This lower half of a quadcopter's folding arm holds a motor, stands on the floor and must serve left and right, 400,000 a year. With x along the arm from the pivot axis and z up from the floor, it turns on a 3 mm post, tapering 0.55° upward, between faces at z 19.15 and 23.35; a sprung tooth of 0.45 mm nose radius reaches 0.7 mm inside a 4 mm radius, 60° to either side of straight behind the pivot, in the open and folded places, where the body's stops meet the beam's sides 3 mm from the arm's line. The 7 mm motor stands at x 21.3 from z 9.5 to 26.6, lifts 0.17 N, sheds 1.6 W and sends two 0.55 mm leads from its underside to the pivot; the cover half meets this one at z 21.4 with a 5 mm hole round the pivot axis, a 1.2 mm peg at x 9.15 and, outboard, a clip loop 5.15 mm from the motor's axis, its opening starting at z 19.7. Falls reach 1.5 m.

The motor, the pivot and the peg all stand upright, so one ABS moulding, drawn that way without slides, can do it all. Six ribs on a 6.9 mm circle grip the 7 mm can and take up its scatter. Three 1.6 mm slots let heat out of the cup; they run out through its bottom, so the mould can form them. The pod narrows to a 2.9 mm foot.

The bearing is a sleeve over the arm's whole 4.1 mm height, which spreads side loads along the post. It also keeps the leads off the post. They climb a 1.3 mm groove beside the motor and run along the hollow beam, where two nibs pinch them against a pull.

Two notches in the root's rim, placed evenly about the arm's line, let the same piece work on both sides. A 0.2 mm barb catches the cover's loop.

The model, in FreeCAD:

```python
"""Front arm lower."""

import math
import FreeCAD as App
import Part
from FreeCAD import Vector

FRONT_ARM = 21.3  # pivot to rotor
FRONT_FOLD = -120  # swing of the right arms into the waist
WALL = 1.05
RIB_DRAFT = 0.6
SHUT_OFF = 3  # the lean of an opening's edges, along which the mould's halves shut on each other
SEAM = 21.4
ARM_W, ARM_BOTTOM, ARM_TOP = 6, 19.2, 23.3
POST_PLAY = 0.1
ROOT_R, WIRE_ROOM_R, SLEEVE_R = 4.0, 3.1, 2.45  # the sleeve is the whole bearing, and keeps the leads off the post
POST_D = 3.0
POST_DRAFT = 0.55
LEAD_IN, SLIP = 0.3, 0.1  # SLIP: the gap on each side of what is only laid in
DETENT, PRELOAD = 0.7, 0.2  # how far the unbent tooth reaches into the root's rim, and into the flank on which it rests
FLANK, TOOTH_R, TOOTH_HALF = 32, 0.45, 30  # slope of the notches' flanks; the tooth's nose and half angle
SPINE_W, SPINE_BEYOND = 2.4, 2.2  # a rib in each arm half, from the sleeve to beyond the peg
NIB_X, NIB_D, NIB_GAP = 5, 1.2, 0.5  # a nib on each side of it pinches a lead
PEG_D = 1.2
PEG_FIT = 0.08
CAP_D = 10.2
FLANGE_R = 5.25
CUP_D, CUP_BOTTOM, COLLAR_Z = 9.4, 6.2, 20.6
HEEL_D, HEEL_Z, FOOT_D = 5.4, 3.9, 2.9
SLOT_W, SLOT_TOP = 1.6, 14.2
SLOT_INNER_R, SLOT_BEVEL_R = 3.3, 3.7  # at a slot's top: how far it reaches in, and where the bevel of its inner edges starts
DUCT_W, DUCT_R = 3.3, 5.15
GROOVE_W, GROOVE_R = 1.3, 4.12
CLIP_R = 5.15
CLIP_HALF = 43
BARB = 0.2
BARB_Z = 19.8
BARB_HALF = 10
MOTOR_D = 7
MOTOR_Z = 9.5
SEAT_FIT, SEAT_L, SEAT_RIBS = 0.1, 2.8, 6  # crush ribs grip the can


def polar(r, angle, about=(0, 0)):
    return about[0] + r * math.cos(math.radians(angle)), about[1] + r * math.sin(math.radians(angle))


def lean(height, angle):
    return abs(height) * math.tan(math.radians(angle))


def whole(half):
    """A right half outline and its mirror image, anticlockwise."""
    return [*half, *((-p[0], *p[1:]) for p in reversed(half) if p[0])]


def profile(points, z=0.0, inset=0.0):
    """The wire along an anticlockwise outline at height z, moved in by inset; a point's third number rounds its corner."""
    corners = []
    for a, b, c in zip(points[-1:] + points, points, points[1:] + points[:1]):
        u = (Vector(b[0], b[1], 0) - Vector(a[0], a[1], 0)).normalize()
        v = (Vector(c[0], c[1], 0) - Vector(b[0], b[1], 0)).normalize()
        corner = Vector(b[0], b[1], z) + Vector(-u.y - v.y, u.x + v.x, 0) * (inset / (1 + u.dot(v)))
        if len(b) > 2:
            radius, half = b[2], u.getAngle(v) / 2
            reach = radius * math.tan(half)
            middle = corner + (v - u).normalize() * (radius / math.cos(half) - radius)
            corners.append((corner - u * reach, middle, corner + v * reach))
        else:
            corners.append((corner,))
    edges = []
    for corner, following in zip(corners, corners[1:] + corners[:1]):
        if len(corner) == 3:
            edges.append(Part.Arc(*corner).toShape())
        edges.append(Part.LineSegment(corner[-1], following[0]).toShape())
    return Part.Wire(edges)


def stack(points, low, high):
    """A flat-sided solid through one sharp-cornered outline at two (height, inset)."""
    bottom, top = profile(points, *low), profile(points, *high)
    faces = [Part.Face(bottom), Part.Face(top)]
    for a, b in zip(bottom.Edges, top.Edges):
        p, q = [v.Point for v in a.Vertexes]
        r, s = [v.Point for v in b.Vertexes]
        faces.append(Part.Face(Part.makePolygon([p, q, s, r, p])))
    return Part.Solid(Part.Shell(faces))


def block(x0, x1, y0, y1, z0, z1, draft):
    """A box with its sizes at z0; the sides lean in toward z1 by the draft."""
    off = lean(z1 - z0, draft)
    if z1 < z0:
        x0, x1, y0, y1, z0, z1, off = x0 + off, x1 - off, y0 + off, y1 - off, z1, z0, -off
    # A wedge narrows along y, so it is made lying down
    wedge = Part.makeWedge(x0, z0, -y1, -y1 + off, x0 + off, x1, z1, -y0, -y0 - off, x1 - off)
    return wedge.rotated(Vector(0, 0, 0), Vector(1, 0, 0), 90)


def turned(points, x=0.0, y=0.0, half_angle=180, about=0):
    """(radius, height) points revolved about an upright axis, half_angle to each side of a direction."""
    face = Part.Face(profile(points).rotated(Vector(0, 0, 0), Vector(1, 0, 0), 90))
    solid = face.revolve(Vector(0, 0, 0), Vector(0, 0, 1), 2 * half_angle)
    return solid.rotated(Vector(0, 0, 0), Vector(0, 0, 1), about - half_angle).translated(Vector(x, y, 0))


def notch(angle, side):
    """A V in the rim of a root at the origin. It lies to that side of a tooth at this angle, so that the tooth rests on one flank and turns the arm against its stop."""
    depth = (TOOTH_R - PRELOAD) / math.cos(math.radians(FLANK))
    past = 0.3
    apex = (ROOT_R - DETENT + TOOTH_R - depth - lean(past, FLANK), side * past)
    plan = [(*apex, 0.2), polar(2.5, side * (FLANK - 90), apex), polar(2.5, side * TOOTH_HALF * 1.5, apex)][::side]
    cut = Part.Face(profile(plan, ARM_BOTTOM - 1)).extrude(Vector(0, 0, SEAM - ARM_BOTTOM + 2))
    return cut.rotated(Vector(0, 0, 0), Vector(0, 0, 1), angle)


def pod_rooms(length):
    """What is hollow in a lower arm half: motor seat, wire room and groove, the beam's channel and the root."""
    seat_r, grip_r, mouth = MOTOR_D / 2 + 0.04, (MOTOR_D - SEAT_FIT) / 2, MOTOR_D / 2 + 0.14
    floor, well = CUP_BOTTOM + WALL, HEEL_D / 2 - WALL
    room = turned([(0, HEEL_Z + WALL), (well - 0.1, HEEL_Z + WALL), (well, floor), (seat_r - 0.5, floor), (seat_r - 0.4, MOTOR_Z), (seat_r, MOTOR_Z), (seat_r, MOTOR_Z + SEAT_L + 1),
                   (mouth, SEAM - LEAD_IN), (mouth + LEAD_IN, SEAM), (mouth + LEAD_IN, SEAM + 1), (0, SEAM + 1)], length)
    rib = [(grip_r, MOTOR_Z), (mouth, MOTOR_Z), (mouth, MOTOR_Z + SEAT_L + 1), (grip_r, MOTOR_Z + SEAT_L)]
    room = room.cut([turned(rib, length, 0, 8, (k + 0.5) * 360 / SEAT_RIBS) for k in range(SEAT_RIBS)])
    groove = block(length - GROOVE_R, length - 1, -GROOVE_W / 2, GROOVE_W / 2, floor, SEAM + 1, -RIB_DRAFT)
    peg_hole = Part.makeCylinder((PEG_D - PEG_FIT) / 2, SEAM + 1 - ARM_BOTTOM, Vector(peg_x(length), 0, ARM_BOTTOM))
    relief = [(PEG_D / 4, ARM_BOTTOM), (PEG_D / 2 + SLIP, ARM_BOTTOM), (PEG_D / 2 + SLIP, SEAM + 1), (PEG_D / 4, SEAM + 1)]
    reliefs = [turned(relief, peg_x(length), 0, 30, angle) for angle in (0, 120, 240)]
    return room.multiFuse([groove, channel(length), peg_hole, *reliefs]).removeSplitter()


def peg_x(length):
    return (length - 3) / 2


def channel(length):
    """The wire channel: round the sleeve, along both sides of the spine, into the pod."""
    low, height = ARM_BOTTOM + WALL, SEAM + 1 - ARM_BOTTOM - WALL
    half = ARM_W / 2 - WALL
    plan = [(0, -half), (length - 7.5, -half), (length - 5, -GROOVE_W / 2 - 0.25), (length - 3, -GROOVE_W / 2 - 0.25),
            (length - 3, GROOVE_W / 2 + 0.25), (length - 5, GROOVE_W / 2 + 0.25), (length - 7.5, half), (0, half)]
    room = Part.makeCylinder(WIRE_ROOM_R, height, Vector(0, 0, low))
    room = room.fuse(Part.Face(profile(plan, low)).extrude(Vector(0, 0, height)))

    spine_end, spine_r = peg_x(length) + SPINE_BEYOND, SPINE_W / 2
    a, b = Vector(0, -spine_r, low), Vector(spine_end - spine_r, -spine_r, low)
    c, d = Vector(spine_end - spine_r, spine_r, low), Vector(0, spine_r, low)
    spine = Part.Wire([
        Part.LineSegment(a, b).toShape(),
        Part.Arc(b, Vector(spine_end, 0, low), c).toShape(),
        Part.LineSegment(c, d).toShape(),
        Part.LineSegment(d, a).toShape(),
    ])
    nib_y = (ARM_W - 2 * WALL - 2 * NIB_GAP - NIB_D) / 2
    return room.cut([
        Part.Face(spine).extrude(Vector(0, 0, height)),
        Part.makeCylinder(SLEEVE_R - 0.3, height, Vector(0, 0, low)),
        Part.makeBox(ROOT_R, 2 * ROOT_R, height, Vector(-ROOT_R, -ROOT_R, low)),
        Part.makeCylinder(NIB_D / 2, height, Vector(NIB_X, -nib_y, low)),
        Part.makeCylinder(NIB_D / 2, height, Vector(NIB_X, nib_y, low)),
    ])


def pivot_bore():
    """It narrows upward like the post."""
    low = (POST_D + POST_PLAY) / 2
    return turned([(0, ARM_BOTTOM), (low + LEAD_IN, ARM_BOTTOM), (low, ARM_BOTTOM + LEAD_IN), (low - lean(ARM_TOP - ARM_BOTTOM, POST_DRAFT), ARM_TOP), (0, ARM_TOP)])


def flange(length, z0, z1):
    """It runs round a pod, except under the loop."""
    return turned([(CAP_D / 2 - 0.3, z0), (FLANGE_R, z0), (FLANGE_R, z1), (CAP_D / 2 - 0.3, z1)], length, 0, 178 - CLIP_HALF, 180)


def cooling_slots(length):
    """Three slots in a cup, open at the bottom. Their inner edges are bevelled more toward the foot"""
    low = CUP_BOTTOM - 0.5
    off = lean(SLOT_TOP - low, SHUT_OFF)
    bevel = whole([(SLOT_W / 2, HEEL_D / 2), (SLOT_W / 2, SLOT_BEVEL_R), (SLOT_W / 4, SLOT_BEVEL_R + SLOT_W / 4)])
    slot = block(-SLOT_W / 2, SLOT_W / 2, SLOT_INNER_R, CUP_D / 2 + 0.2, SLOT_TOP, low, -RIB_DRAFT)
    slot = slot.fuse(stack(bevel, (low, -off), (SLOT_TOP, 0))).removeSplitter()
    slot = slot.cut(Part.makeCone(SLOT_INNER_R - off, SLOT_INNER_R, SLOT_TOP - low, Vector(0, 0, low)))
    return [slot.rotated(Vector(0, 0, 0), Vector(0, 0, 1), angle - 90).translated(Vector(length, 0, 0)) for angle in (0, 120, 240)]


length, fold = FRONT_ARM, FRONT_FOLD
cup_low = CUP_D / 2 - lean(COLLAR_Z - CUP_BOTTOM, RIB_DRAFT)

# Cup, heel and foot
pod = turned([(0, 0), (FOOT_D / 2, 0, 1.35), (FOOT_D / 2 + 0.05, HEEL_Z), (HEEL_D / 2, HEEL_Z, 0.6), (HEEL_D / 2 + 0.05, CUP_BOTTOM), (cup_low, CUP_BOTTOM, 0.4),
              (CUP_D / 2, COLLAR_Z), (CAP_D / 2, COLLAR_Z), (CAP_D / 2, SEAM), (0, SEAM)], length)
# Beam and root
root = Part.makeCylinder(ROOT_R, SEAM - ARM_BOTTOM, Vector(0, 0, ARM_BOTTOM))
beam = Part.makeBox(length - 3, ARM_W, SEAM - ARM_BOTTOM, Vector(0, -ARM_W / 2, ARM_BOTTOM))
# Wire duct, with a small knee under the beam
duct = block(length - DUCT_R - 0.15, length - 2, -DUCT_W / 2 - 0.15, DUCT_W / 2 + 0.15, ARM_BOTTOM + 0.5, CUP_BOTTOM, RIB_DRAFT)
knee = Part.Face(Part.makePolygon([
    Vector(length - DUCT_R - 1.2, -DUCT_W / 2, ARM_BOTTOM + 0.1),
    Vector(length - DUCT_R + 0.1, -DUCT_W / 2, ARM_BOTTOM - 0.9),
    Vector(length - DUCT_R + 0.1, -DUCT_W / 2, ARM_BOTTOM + 0.1),
    Vector(length - DUCT_R - 1.2, -DUCT_W / 2, ARM_BOTTOM + 0.1),
])).extrude(Vector(0, DUCT_W, 0))
# Barb for the cap's loop, and the sleeve that reaches up through the upper half
barb = turned([(CUP_D / 2 - 0.3, BARB_Z), (CLIP_R + BARB, BARB_Z), (CLIP_R + BARB, COLLAR_Z), (CAP_D / 2 - 0.05, SEAM), (CUP_D / 2 - 0.3, SEAM)], length, 0, BARB_HALF)
sleeve = turned([(0, ARM_BOTTOM + 0.5), (SLEEVE_R, ARM_BOTTOM + 0.5), (SLEEVE_R - 0.03, ARM_TOP - 0.2), (SLEEVE_R - 0.23, ARM_TOP), (0, ARM_TOP)])

arm = pod.multiFuse([flange(length, COLLAR_Z, SEAM), root, beam, duct, knee, barb]).removeSplitter()
arm = arm.cut(pod_rooms(length))
arm = arm.fuse(sleeve).removeSplitter()
arm = arm.cut(pivot_bore())
# Two notches in the root's rim: the tooth clicks into one when the arm is open, into the other when it is folded
arm = arm.cut([notch(180 + side * abs(fold) / 2, side) for side in (1, -1)])
for slot in cooling_slots(length):
    arm = arm.cut(slot)

result = arm.removeSplitter()
Part.show(result)
```
